The nose of a tracked concrete-floating robot holds its motor drivers and is open at the front, on top and at a step up to the deck. We need the cover. Sizes in mm: y from the slew axis (front is negative), z from the floor.

- Hull walls: outer faces at x = ±197, edges at y = -546.5 and z = 294.5. Floor underside at z = 90. Deck front edge at y = -180, top at z = 339.
- A 5 mm foam seal runs round the opening and wants squeezing to 3.5.
- Fixing points: ledge tops at z = 298, x = ±184.5, with M8 threads at y = -525 and -425 (lifting handles bolt down on the cover here) and M6 at y = -340 and -210. A cross tube, front face at y = -550, has M5 threads at x = ±178, z = 106.
- A turntable sweeps above z = 352.
- Slurry and hosing daily; removed for repairs.
- 150 a year.

The opening is a stepped line of constant width, so one strip with three square bends covers it. I cut it from 1.2 mm S235, fold it and powder coat it; 150 a year pays for no press tool.

The strip is 396.4 mm wide and reaches 1.2 mm past each wall. Its inner faces lie on the ledges and the cross tube. These stand 3.5 mm proud of the wall edges, so the screws pull down to a hard stop and the foam on the front and top is always squeezed by the same amount. The riser has no stop. Its gap to the deck is 3.5 mm as drawn; the M6 holes let the cover sit 0.3 mm further forward, which still squeezes the foam by 1.2 mm, and any error in the folds adds to the gap. The riser ends level with the deck at z = 339, 13 mm under the turntable.

The lower front edge has only two screws, 356 mm apart, and would bow away from the seal between them. A 14 mm hem folded back under the floor stiffens it.

The holes are 9, 6.6 and 5.5 mm for the M8, M6 and M5 screws. All ten lie inside the foam seal, so the screws and the handles' feet are bedded in sealant each time the cover goes on; without it, hosing gets through to the motor drivers. The M8 screws clamp handle, sheet and ledge together, so the lifting load goes into the ledge.

The model, in OpenSCAD:

```openscad
// Bonnet. Its hem, under the floor, keeps the lower edge straight on the seal.

$fn = 96;
eps = 0.01;

SIDES = [-1, 1];
COVER_T = 1.2;
CLEAR = [[5, 5.5], [6, 6.6], [8, 9]];           // thread, clearance hole
COVER_GAP = 3.5;
EDGE_BREAK = 0.3;                               // on the cut edges of the outer sheets that are too long to tumble, and are brushed at the bench
HULL_HALF = 197;
HULL_T = 2.5;
HULL_FRONT = -550;
FLOOR_Z = 90;
INNER_HALF = HULL_HALF - HULL_T;
NOSE_Z = 298;
STEP_Y = -180;
DECK_Z = 339;
BONNET_T = COVER_T;
TIE_HOLES = [-178, 0, 178];
LEDGE_W = 20;
LEDGE_X = INNER_HALF - LEDGE_W / 2;
BONNET_SCREWS = [-340, -210];
HANDLE_SPAN = 100;
FRONT_HANDLE_Y = -475;
FRONT_TIE_Z = 106;
BONNET_HEM = 14;
PANEL_X = HULL_HALF + COVER_T;

LEDGE_HOLES = concat(
    [for (s = SIDES) [FRONT_HANDLE_Y + s * HANDLE_SPAN / 2, 8]],
    [for (y = BONNET_SCREWS) [y, 6]]
);                                              // y, thread
FRONT_SCREWS = [for (i = [0, 2]) [TIE_HOLES[i], FRONT_TIE_Z]];

top = NOSE_Z + BONNET_T;
front = HULL_FRONT - BONNET_T;
step = STEP_Y - COVER_GAP - BONNET_T;
low = FLOOR_Z - 2 * BONNET_T;
hem = front + BONNET_HEM;

// Bends: inner radius BONNET_T, outer radius twice that; centres in (y, z)
r_in = BONNET_T;
r_out = 2 * BONNET_T;
hem_bend = [front + r_out, low + r_out];
nose_bend = [front + r_out, top - r_out];
step_bend = [step - r_in, top + r_in];

function arc(c, r, from, to, n = $fn / 4) =
    [for (i = [0:n]) let (a = from + (to - from) * i / n) c + r * [cos(a), sin(a)]];

// Section of the folded sheet in (y, z), with its two free ends chamfered
module section() {
    e = EDGE_BREAK;
    t = BONNET_T;
    polygon(concat(
        [[hem, low + e], [hem - e, low]],
        arc(hem_bend, r_out, 270, 180),
        arc(nose_bend, r_out, 180, 90),
        arc(step_bend, r_in, -90, 0),
        [[step, DECK_Z - e], [step + e, DECK_Z],
         [step + t - e, DECK_Z], [step + t, DECK_Z - e]],
        arc(step_bend, r_out, 0, -90),
        arc(nose_bend, r_in, 90, 180),
        arc(hem_bend, r_in, 180, 270),
        [[hem - e, low + t], [hem, low + t - e]]
    ));
}

// Diamond bars centred on an edge, each cutting a chamfer of EDGE_BREAK
module break_y(x, y0, y1, z)
    translate([x, y0, z]) rotate([-90, 0, 0])
        cylinder(r = EDGE_BREAK, h = y1 - y0, $fn = 4);

module break_z(x, y, z0, z1)
    translate([x, y, z0])
        cylinder(r = EDGE_BREAK, h = z1 - z0, $fn = 4);

// Side edges of the flats; the bends stay square
module side_breaks()
    for (s = SIDES, d = [0, BONNET_T]) {
        x = s * PANEL_X;
        break_y(x, hem_bend[0], hem + 1, low + d);
        break_z(x, front + d, hem_bend[1], nose_bend[1]);
        break_y(x, nose_bend[0], step_bend[0], top - d);
        break_z(x, step + d, step_bend[1], DECK_Z + 1);
    }

difference() {
    rotate([90, 0, 90])
        linear_extrude(height = 2 * PANEL_X, center = true)
            section();

    side_breaks();

    for (hole = LEDGE_HOLES, s = SIDES)
        translate([s * LEDGE_X, hole[0], top - 5])
            cylinder(d = lookup(hole[1], CLEAR), h = 5 + eps);

    for (p = FRONT_SCREWS)
        translate([p[0], front - eps, p[1]]) rotate([-90, 0, 0])
            cylinder(d = lookup(5, CLEAR), h = 5 + eps);
}
```
